- The foot of a forklift's moving inner mast. It carries the lifting ram and joins the two rails.
- Datum: ram axis, x away from the forks.
- Rails: channels standing on it, x -55 to 55, backs at y ±316, flanges 45 mm inward.
- A tie bar 15 thick and 100 high stands on its rear edge, x 55 to 70, from rail to rail.
- The ram's foot has an M12 thread on the axis and presses down with 21 kN at relief pressure.
- A measuring wire passes at (5, -243).
- With the mast down, it lands on two rests: x -30 to 55, |y| 266 to 316. Their height is cut to suit.
- It then sits between two fixed blocks: x -55 to -30, |y| 265 to 320.
- An inductive switch looks up at it at (35, 180).
- 40 a year; our laser stops at 15 mm.

The ram pushes down midway between rails 632 mm apart. The moment is 21 kN × 632 / 4 = 3.3 kN·m. A flat 15 mm plate alone would see about 700 MPa and fail. The tie bar on its rear edge supplies the depth: on its own it sees 133 MPa. So the plate only has to hand the ram's load to tie and rails, and 15 mm S355, the thickest our laser cuts, is enough.

The plate reaches the rails' backs and the tie's rear face, so all three can be welded to it. Its front corners are notched to pass the fixed blocks with 8 mm to spare when the mast comes down.

A 13.5 mm hole takes the ram's M12 screw, and a 16 mm hole passes the wire without touching it. The plate is left whole above the switch, which needs plain steel to see.

The model, in build123d:

```python
"""Mast base. The ram's axis stands at x = 115, y = 0, and the plate's top face lies at z = 150."""

import math
from build123d import *

Z = Vector(0, 0, 1)
CUT = Mode.SUBTRACT
CLEAR = {3: 3.4, 4: 4.5, 5: 5.5, 6: 6.6, 8: 9, 10: 11, 12: 13.5, 16: 17.5}  # ISO 273 medium
MAST_X = 115
OUTER_Y = 365
INNER_Y = 316
RAIL_W = 110
RAIL_H = 45
RAIL_FRONT, RAIL_BACK = MAST_X - RAIL_W / 2, MAST_X + RAIL_W / 2
FOOT_Z = 85
INNER_FOOT = 150
TIE_T = 15
LEG_Y = 315
LEG_W = 100
LEG_H = 60


def plan(z):
    """Sketch plane at height z: points are (x, y), and it extrudes upward."""
    return Plane.XY.offset(z)


def outline(points):
    """A closed sketch through corners (u, v) or (u, v, radius)."""
    corners, path = [Vector(p[0], p[1]) for p in points], []
    for k, (corner, p) in enumerate(zip(corners, points)):
        if len(p) < 3 or not p[2]:
            path.append((corner,))
            continue
        a, b = (corners[k - 1] - corner).normalized(), (corners[(k + 1) % len(corners)] - corner).normalized()
        half = math.radians(a.get_angle(b)) / 2
        path.append((corner + a * (p[2] / math.tan(half)), corner + (a + b).normalized() * (p[2] / math.sin(half) - p[2]), corner + b * (p[2] / math.tan(half))))
    edges = []
    for here, after in zip(path, path[1:] + path[:1]):
        edges += [Edge.make_three_point_arc(*here)] if len(here) > 1 else []
        edges += [Edge.make_line(here[-1], after[0])] if (after[0] - here[-1]).length > 1e-6 else []
    return Face(Wire(edges))


def slab(plane, points, depth, mode=Mode.ADD):
    """Extrudes a sketch along its plane's normal."""
    extrude(plane * outline(points), depth, dir=plane.z_dir, mode=mode)


def pegs(points, along, d, length, mode=Mode.ADD):
    with Locations(*[Plane(p, z_dir=along) for p in points]):
        Cylinder(d / 2, length, align=(Align.CENTER, Align.CENTER, Align.MIN), mode=mode)


def holes(points, along, d, depth):
    pegs(points, along, d, depth, CUT)


def mirrored(half):
    """An outline that is symmetric about v = 0, from its corners on one side."""
    return half + [(p[0], -p[1], *p[2:]) for p in half[::-1]]


ENCODER_AT = (120, -228, FOOT_Z)
LEG_HEEL = (25, OUTER_Y - RAIL_H - LEG_Y + LEG_W / 2, LEG_H)  # size of each fixed block in x, y and z
WIRE_AT = (ENCODER_AT[0], -243)

heel_x, heel_y = RAIL_FRONT + LEG_HEEL[0] + 8, LEG_Y - LEG_W / 2 - 8
with BuildPart() as p:
    slab(plan(INNER_FOOT - 15), mirrored([(RAIL_BACK + TIE_T, INNER_Y), (heel_x, INNER_Y), (heel_x, heel_y, 8), (RAIL_FRONT + 2, heel_y)]), 15)
    holes([(MAST_X, 0, INNER_FOOT)], -Z, CLEAR[12], 15)
    holes([(*WIRE_AT, INNER_FOOT)], -Z, 16, 15)

result = p.part
```
